Design the top of an outrunner motor's rotor. It joins the shaft, the magnet ring and the propeller, and runs at up to 15,500 rpm with 0.55 N m and 32 N of pull. Heights are in mm above the motor's mounting face.

- Shaft: 5.03 across, with a 6.8 collar whose face is at 21.5.
- Propeller: 14 mm hub, seated at 25.5; an M5 nut clamps it toward the collar.
- Steel ring: 34 outside, 31.2 inside, top at 20.8.
- Magnets: fourteen inside the ring, 28.6 inside diameter, 19° each, evenly spaced, tops at 18.2.
- Fixed windings: up to 20.1, out to radius 12.6.

The ring must end up concentric with the shaft. The magnets need even spacing while their glue sets. The windings get hot and need air. Count on 2,000 a year.

Concentricity comes first, so bore and ring seat are turned in one setting, from 7075-T6. Windows and teeth are then milled and the part anodised.

The 5 mm bore, 4 mm long, is pressed on the shaft. The propeller's nut also squeezes the bell against the collar, so torque doesn't depend on the press alone. A 31.14 mm spigot centres the steel ring with 0.03 mm a side for glue, and a 34 mm rim rests on the ring's top.

Below the spigot stand fourteen teeth, 1.6 mm wide and 1.5 mm long. They fit the gaps of about 1.7 mm between the magnets and space them without a separate jig.

The crown is 2.8 mm thick out to radius 11 and thins to 2 mm at the spigot's bore, and its underside clears the windings by about 1 mm. Three wide openings of 50° and three ovals alternate round it. They let air through and save mass, and their even spacing keeps the rotor near balance.

CAD program (CadQuery, mm):

```python
"""Bell."""

from math import cos, radians, sin
import cadquery as cq

EDGE = 0.3
BEARING_BORE = 5
BELL_D = 34
RING_BORE = 31.2
RING_TO = 20.8
POLES = 14
BOND = 0.03
COMB_W, COMB_H = 1.6, 1.5  # teeth on the bell's spigot space the magnets
BELL_FROM, BELL_RIM, BELL_CROWN, PROP_SEAT = 21.5, 21.4, 24.3, 25.5
SPIGOT_FROM, SPIGOT_BORE, DISH_Z, CROWN_D, BOSS_D = 18.3, 29.4, 20.5, 22, 13
OVAL_R, OVAL_L, OVAL_W, OVAL_BEVEL_Z, OVAL_BEVEL = 12.4, 10.5, 3.4, 22.1, 30
VENT_IN, VENT_OUT, VENT_ARC, VENT_R = 7.8, 14.2, 50, 1.6


def turned(profile):
    """A half section of (radius, height) points, to revolve about z."""
    return cq.Workplane("XZ").polyline(profile).close()


def bell_windows():
    c, s = cos(radians(VENT_ARC / 2)), sin(radians(VENT_ARC / 2))
    vent = (
        cq.Workplane("XY")
        .moveTo(VENT_IN * c, -VENT_IN * s)
        .lineTo(VENT_OUT * c, -VENT_OUT * s)
        .threePointArc((VENT_OUT, 0), (VENT_OUT * c, VENT_OUT * s))
        .lineTo(VENT_IN * c, VENT_IN * s)
        .threePointArc((VENT_IN, 0), (VENT_IN * c, -VENT_IN * s))
        .close()
        .extrude(PROP_SEAT)
        .edges("|Z")
        .fillet(VENT_R)
    )
    windows = (
        cq.Workplane("XY")
        .polarArray(OVAL_R, 60, 360, 3)
        .slot2D(OVAL_L, OVAL_W, 90)
        .extrude(PROP_SEAT)
    )
    for angle in (0, 120, 240):
        windows = windows.union(vent.rotate((0, 0, 0), (0, 0, 1), angle))
    return windows


bore, spigot, tips = BEARING_BORE / 2, RING_BORE / 2 - BOND, SPIGOT_FROM - COMB_H
bell = turned([
    (bore + EDGE, BELL_FROM), (CROWN_D / 2, BELL_FROM), (SPIGOT_BORE / 2, DISH_Z),
    (SPIGOT_BORE / 2, tips), (spigot - EDGE, tips), (spigot, tips + EDGE),
    (spigot, RING_TO), (BELL_D / 2, RING_TO), (BELL_D / 2, BELL_RIM), (CROWN_D / 2, BELL_CROWN),
    (BOSS_D / 2 + 0.6, BELL_CROWN), (BOSS_D / 2, PROP_SEAT), (bore, PROP_SEAT), (bore, BELL_FROM + EDGE),
]).revolve(360, (0, 0, 0), (0, 1, 0))

teeth = (
    cq.Workplane("XY", origin=(0, 0, tips))
    .polarArray(spigot, 0, 360, POLES)
    .rect(4, COMB_W)
    .extrude(COMB_H)
)
gaps = cq.Workplane("XY", origin=(0, 0, tips)).circle(BELL_D / 2).extrude(COMB_H).cut(teeth)

oval_bevels = (
    cq.Workplane("XY", origin=(0, 0, OVAL_BEVEL_Z))
    .polarArray(OVAL_R, 60, 360, 3)
    .slot2D(OVAL_L, OVAL_W, 90)
    .extrude(3, taper=-OVAL_BEVEL)
)

result = bell.cut(gaps).cut(bell_windows()).cut(oval_bevels)
```
